As a robot's shoulder turns 170° each way, two cable bands, 6 mm thick and 24 high, must wind onto something that turns with it. Taking the vertical axis and the shoulder's flat underside as datum, there are six M3 threads at radius 76; an output flange of radius 56 comes down through the middle, a bearing of radius 82.5 begins 12 mm below and a fixed gear case of radius 85 at 30 mm. The bands stand on a tray floor 56 mm below, inside a wall of radius 136.5, and where they turn back between wall and drum their centre line may bend no tighter than 20 mm; 500 a year, dry, with light greasy rubbing.

The bend sets the largest radius: from the wall at 136.5, take two half bands (6 mm) and a 40 mm turn, and 90.5 mm is left. The gear case sets the smallest. At 90 mm outside with a 2.4 mm wall, the drum passes the gear case with about 2 mm to spare.

It is a ring-shaped cup hung by its floor. The floor is open to radius 68 for the output flange and has six screw holes. The wall hangs 54.5 mm down and ends 1.5 mm above the tray, too little for a band to slip under. It widens slightly toward its rim, which is the mould's draft.

Polypropylene is slippery, unharmed by grease and cheap to mould. One even wall with a rounded outer corner fills easily from a gate at the rim.

The model, in build123d:

```python
"""Cable drum."""

import math
from functools import cache
from build123d import *

DRAFT = math.tan(math.radians(1.2))
CLEAR = {3: 3.4, 4: 4.5, 5: 5.5, 6: 6.6, 8: 9}
TRAY_FLOOR = 235
DRUM_IN, DRUM_R, DRUM_GAP, DRUM_SCREWS_R = 68, 90, 1.5, 76  # the drum on the shoulder, round which the cable bands wind
TURRET_LOW = 291
PLASTIC_WALL = 2.4


def polar(r, angle):
    return r * math.cos(math.radians(angle)), r * math.sin(math.radians(angle))


def ring(pcd, count, start=0):
    return [polar(pcd / 2, start + 360 * k / count) for k in range(count)]


def outline(points):
    """A face through corners (x, y) or (x, y, radius)."""
    stops = []
    for before, here, after in zip(points[-1:] + points[:-1], points, points[1:] + points[:1]):
        p = Vector(*here[:2])
        if len(here) == 2 or not here[2]:
            stops.append([p])
            continue
        a, b = (Vector(*before[:2]) - p).normalized(), (Vector(*after[:2]) - p).normalized()
        half = math.radians(a.get_angle(b)) / 2
        stops.append([p + a * (here[2] / math.tan(half)), p + (a + b).normalized() * (here[2] / math.sin(half) - here[2]), p + b * (here[2] / math.tan(half))])
    edges = []
    for here, after in zip(stops, stops[1:] + stops[:1]):
        if len(here) == 3:
            edges.append(Edge.make_three_point_arc(*here))
        if (after[0] - here[-1]).length > 1e-6:
            edges.append(Edge.make_line(here[-1], after[0]))
    face = Face(Wire(edges))
    return face if face.normal_at().Z > 0 else -face


def spun(points, at=Plane.XY):
    """The outline (radius, height, corner radius), revolved about the plane's normal."""
    return Solid.revolve(at * (Plane.XZ * outline(points)), 360, Axis(at.origin, at.z_dir))


DRUM_SCREWS = ring(2 * DRUM_SCREWS_R, 6, 30)


def gutter(inner, wall, deep):
    """A moulded ring with a wall and a floor, and the core's form. It stands on its rim, floor up; wall is the inner radius at the floor."""
    top, lean = deep + PLASTIC_WALL, deep * DRAFT
    outside = spun([(0, 0), (wall + PLASTIC_WALL + lean, 0), (wall + PLASTIC_WALL, top, PLASTIC_WALL + 1), (inner, top), (inner, deep), (0, deep)])
    return outside, spun([(0, -1), (wall + lean, -1), (wall + lean, 0), (wall, deep, 1), (0, deep)])


DRUM_RIM = TRAY_FLOOR + DRUM_GAP


@cache
def cable_drum_form():
    """It hangs by its floor from the shoulder's underside, round the output bearing and the gear case."""
    tall = TURRET_LOW - DRUM_RIM
    outside, core = gutter(DRUM_IN, DRUM_R - PLASTIC_WALL - (tall - PLASTIC_WALL) * DRAFT, tall - PLASTIC_WALL)
    return outside, [core, *[Solid.make_cylinder(CLEAR[3] / 2, tall + 1, Plane((x, y, -1))) for x, y in DRUM_SCREWS]]


form = cable_drum_form()

with BuildPart() as shell:
    add(form[0])
    add(form[1], mode=Mode.SUBTRACT)

result = shell.part
```
